- Job: carries two of the four bolts that hold the mast of a gun lift onto its wheeled base.
- Datum: midpoint between the two bolts, on the underside of the base's 3 mm top sheet.
- Bolts: M10, vertical, 110 mm to each side. Each needs a nut below the part, 17 mm across flats and 8 mm high, welded on.
- Ends: two upright wheel beams, with inner faces 237.8 mm to each side.
- Load: up to 2.6 kN at each bolt, up or down, when the lift brakes hard with its payload forward.
- Room: 85 mm below the sheet.
- Environment: indoors, coating powder, knocks in transport.
- Number: 400 a year.

The member has to bridge 475.6 mm between the beams and take 2.6 kN at each bolt, 128 mm from its ends. Counted as simply supported, that is 2,600 N x 0.128 m = 333 Nm. A 50 x 50 x 4 angle has about 2,480 mm³ left at the bolt hole, so it sees 134 MPa, and S235 yields at 235. The sheet above and the welded ends help further.

One leg lies flat under the sheet and the other hangs down as the rib. An angle needs only a saw cut and two holes, with no folding. It is cut to the full 475.6 mm so that both ends meet the beams for welding.

The 11 mm holes sit 28 mm from the angle's back. That leaves 14 mm between a nut's corner and the upright leg, enough to reach the nut with a torch, and 12 mm from the nut to the free edge.

The part in FreeCAD (millimetres):

```python
"""Cross member, drawn upside down: the face at z = 0 lies against the sheet, and the leg along +z hangs down.

The origin is on the angle's back, midway between its ends; the midpoint between the bolts is at x = 28.
"""

import FreeCAD as App
import Part
from FreeCAD import Vector

ANGLE_LEG, ANGLE_WALL = 50, 4
RAIL_Y = 268
WHEEL_WIDTH = 40
SPACER_LENGTH = 5.8
SPACER_PLAY = 0.4
BEAM_T = 4
BEAM_HALF = WHEEL_WIDTH / 2 + SPACER_LENGTH + SPACER_PLAY + BEAM_T
MEMBER_LENGTH, MEMBER_GAUGE = 2 * (RAIL_Y - BEAM_HALF), 28
BASE_BOLT_Y = 110
CLEARANCE = {3: 3.4, 4: 4.5, 5: 5.5, 6: 6.6, 8: 9, 10: 11, 12: 13.5}
SIDES = (-1, 1)
Z = Vector(0, 0, 1)


def angle_section(leg, y):
    points = [(0, 0), (leg, 0), (leg, ANGLE_WALL), (ANGLE_WALL, ANGLE_WALL), (ANGLE_WALL, leg), (0, leg)]
    return Part.Face(Part.makePolygon([Vector(x, y, z) for x, z in points + points[:1]]))


member = angle_section(ANGLE_LEG, -MEMBER_LENGTH / 2).extrude(Vector(0, MEMBER_LENGTH, 0))
holes = [
    Part.makeCylinder(CLEARANCE[10] / 2, ANGLE_WALL, Vector(MEMBER_GAUGE, side * BASE_BOLT_Y, 0), Z)
    for side in SIDES
]

result = member.cut(holes)
Part.show(result)
```
